Under each fork of a pallet truck, a small bogie carries two load rollers between a pair of side plates. Design the axle for one roller.

The plates are 10 mm thick and 44 mm high, with their outer faces 92 mm apart. Swinging arms pass 2 mm outside them. The roller turns on two 20 x 47 x 14 mm ball bearings, whose middles lie 28 mm either side of centre. The axle itself must not turn or wander. Knocks at floor joints can double a roller's steady load of 3.8 kN. Floors are dry, with some dust. Worn rollers are changed in the workshop. 1,200 a year are needed.

The bearings fix 20 mm, so the question is whether that is enough. In a knock each plate takes 3.8 kN, 13 mm outside the bearing's middle: 49 N·m, or 63 MPa in a 20 mm bar. Strength is ample, but the cross holes and repeated knocks make me prefer tempered 42CrMo4 to mild steel.

With arms only 2 mm away there is no room for heads, nuts or circlips outside the plates. The axle therefore ends flush, at 92 mm, and is held inside the plates: a 5 mm cross hole at each end, 41 mm from the middle, takes a spring pin driven through the plate's edge. That stops both turning and wandering. Bending has died away at that point, so the holes cost little.

The diameter is 19.96 mm, which lets the bearings slide on, and 1 mm chamfers start them.

The model, in FreeCAD:

```python
"""Roller axle."""

import FreeCAD as App
import Part
from FreeCAD import Vector

SIDES = (1, -1)  # the truck's left, then its right
X = Vector(1, 0, 0)
STRAY = 2  # how far a fork's welded cheek may stand off its place
PLAY = 0.04
FORK_W = 173
FORK_T = 6
CHEEK_T = 10
CHEEK_OUT = FORK_W / 2 - FORK_T
PIN_D = 20
HEAVY_PIN_D = 25
BUSH_FLANGE = {20: (30, 1.5), 25: (35, 1.5), 30: (42, 2)}
CLIP_PLAY = 0.5
LEAD_IN = 1
ARM_T = 20
ARM_OUT = CHEEK_OUT - CHEEK_T - STRAY - CLIP_PLAY
BOGIE_OUT = ARM_OUT - ARM_T - BUSH_FLANGE[HEAVY_PIN_D][1] - CLIP_PLAY
BOGIE_T = 10
SPRING_PIN = (5, 40)

d = PIN_D
length = 2 * BOGIE_OUT
cross = [s * (BOGIE_OUT - BOGIE_T / 2) for s in SIDES]
cross_d = SPRING_PIN[0]

part = Part.makeCylinder((d - PLAY) / 2, length, Vector(0, 0, -length / 2))
part = part.makeChamfer(LEAD_IN, [e for e in part.Edges if isinstance(e.Curve, Part.Circle)])
for z in cross:
    part = part.cut(Part.makeCylinder(cross_d / 2, 2 * d, Vector(-d, 0, z), X))

result = part
Part.show(result)
```
